This is the left side of a wall cabinet 600 wide, 1000 high and 250 deep, hosed down at times; 500 are needed a year. Measured from the cabinet's middle and from the door's outer face, it joins a 2 mm back sheet that ends 285 out at depth 248 to 250, and a roof and floor of 2 mm whose front edges fold to the same section as this wall's. The door is 594 wide with flanges 18 deep, and carries a foam strip 7 thick, 274 to 286 out, which must be pressed to 5 from its seat at depth 2.5; two lock cams at heights 90 and 910 reach 291 out and pull forward on a surface at depth 24 with up to 180 N each.

One sheet has to be wall, sealing edge and lock catch. I take DC01, 2 mm thick, laser-cut and folded four times with an inside radius of 1, then welded and powder coated.

From the side the sheet steps inward at depth 22, runs forward and turns outward again. That leaves a land 9 mm wide at depth 7.5, which squeezes the foam from 7 to 5. The step leaves 4 mm behind the door's flange, and its rear face, at depth 24, is what the cams pull on, so no separate catch is needed.

At the back the sheet turns the corner by 15 mm, so the weld to the back lies in a flat face and not on the corner. Stepped notches at both ends make room for the folds of roof and floor. At both ends the outer edges of side and back get a 0.4 mm chamfer, because hands meet them and powder coats a sharp edge thinly.

CAD program (FreeCAD, mm):

```python
"""Left wall."""

import FreeCAD as App
import Part
from FreeCAD import Vector

WIDTH, HEIGHT, DEPTH = 600, 1000, 250
SHEET, BEND_R, BACK_W = 2, 1, 570
EDGE_BREAK = 0.4  # ground on the cut edges of body and door that a hand meets
RIM_Y, RIM, SEAL_Y, SEAL_LAND = 22, 23, 7.5, 9  # rain gutter round the opening


def fillet_corners(shape, corners, radius):
    """Round the upright edges at the corners (x, y)."""
    middles = [Vector(x, y, HEIGHT / 2) for x, y in corners]
    edges = [e for e in shape.Edges if any(e.CenterOfMass.distanceToPoint(m) < 0.01 for m in middles)]
    return shape.makeFillet(radius, edges)


def side_wall():
    """It turns the rear corner, so that the seam lies in the back"""
    bend, x = SHEET + BEND_R, -WIDTH / 2
    lip, rim = x + RIM - SEAL_LAND, x + RIM

    # corners on the outside and the inside of the four bends, from the seal to the back
    outer = [(rim, SEAL_Y), (rim, RIM_Y + SHEET), (x, RIM_Y), (x, DEPTH)]
    inner = [(rim - SHEET, SEAL_Y + SHEET), (rim - SHEET, RIM_Y),
             (x + SHEET, RIM_Y + SHEET), (x + SHEET, DEPTH - SHEET)]
    points = [(lip, SEAL_Y), outer[0], outer[1], inner[2], inner[3], (-BACK_W / 2, DEPTH - SHEET),
              (-BACK_W / 2, DEPTH), outer[3], outer[2], inner[1], inner[0], (lip, SEAL_Y + SHEET)]
    section = Part.Face(Part.makePolygon([Vector(px, py, 0) for px, py in points + points[:1]]))
    wall = section.extrude(Vector(0, 0, HEIGHT))
    wall = fillet_corners(wall, inner, BEND_R)
    wall = fillet_corners(wall, outer, bend)

    # notches for the folds of floor and roof
    for start, depth, height in ((x, RIM_Y + bend, bend),
                                 (x, SEAL_Y + bend, RIM - SEAL_LAND),
                                 (rim - bend, RIM_Y + bend, RIM)):
        for z in (0, HEIGHT - height):
            wall = wall.cut(Part.makeBox(-2 * start, depth, height, Vector(start, 0, z)))
    return wall


def break_edges(shape):
    """Chamfer the left and the back edges at the bottom and the top."""
    x, c = -WIDTH / 2, EDGE_BREAK
    for z, way in ((0, 1), (HEIGHT, -1)):
        low, high = z - way * c, z + way * 2 * c
        left = [Vector(x - c, 0, low), Vector(x + 2 * c, 0, low), Vector(x - c, 0, high)]
        back = [Vector(x, DEPTH + c, low), Vector(x, DEPTH - 2 * c, low), Vector(x, DEPTH + c, high)]
        for corners, along in ((left, Vector(0, DEPTH, 0)), (back, Vector(WIDTH, 0, 0))):
            shape = shape.cut(Part.Face(Part.makePolygon(corners + corners[:1])).extrude(along))
    return shape


wall = break_edges(side_wall())

result = wall.removeSplitter()
Part.show(result)
```
